The gripping faces of our vise get knocked by cutters and worn by hard work, so they have to be separate and replaceable. Both jaws take the same part, 3,000 a year in all.

Each jaw offers an upright seat, about 99 mm wide, with a narrow ledge at its foot. Measure from that ledge: the seat ends at most 31.5 mm up, and two M6 threads, 10.5 mm deep, lie 16 mm up and 62 mm apart. M6 × 12 socket screws are used, with heads 10 mm across and 6 high. Nothing may stand proud of the gripping face. The inner corner between seat and ledge is not quite sharp.

At the fixed jaw a relief groove in the bed reaches 10.9 mm out from the seat. The gripping face must cover it, but by no more than 1 mm. The squeeze is 7.4 kN, at times on a small piece at one edge. The faces must be flat and parallel, and may be reground.

Wear and small hard workpieces ask for a hard face, and the screw holes ask for a steel that does not crack in hardening. I choose 42CrMo4, cut from flat bar, milled, oil-hardened to 50 HRC and then ground.

The plate is 100 × 32 mm, so it covers either seat. It is 11 mm thick, so its face stands just past the relief groove and work can lie on the flat bed right up to it.

The two screw holes are 6.6 mm wide with counterbores of 12 mm, 8 deep. The 6 mm heads then lie 2 mm under the face, which leaves something to regrind, though the groove's edge then begins to show. Under each head 3 mm of steel remains, and the M6 × 12 screws reach 9 mm into the jaw. The counterbores' floors have a 0.5 mm corner radius. One long rear edge has a 1 mm bevel, so the plate sits home in the seat's corner.

The part in CadQuery (millimetres):

```python
"""Jaw plate, lying on its rear face: y points up the seat, z out to the gripping face, and the ledge is at y = -16."""

import cadquery as cq

CLEAR = 6.6
COUNTERBORE = 12
JAW_W = 100
PLATE_T = 11
PLATE_H = 32
PLATE_HOLES = 62
PLATE_GRIP = 3
PLATE_BEVEL = 1  # clears the corner of the plate's seat

plate = (
    cq.Workplane("XY")
    .box(JAW_W, PLATE_H, PLATE_T, centered=(True, True, False))
    .edges("<Y and <Z")
    .chamfer(PLATE_BEVEL)
    .faces(">Z")
    .workplane(origin=(0, 0, PLATE_T))
    .pushPoints([(-PLATE_HOLES / 2, 0), (PLATE_HOLES / 2, 0)])
    .cboreHole(CLEAR, COUNTERBORE, PLATE_T - PLATE_GRIP)
)
plate = (
    plate.edges("%CIRCLE")
    .filter(lambda e: e.radius() > CLEAR / 2 + 1 and e.Center().z < PLATE_T - 1)
    .fillet(0.5)
)

result = plate
```
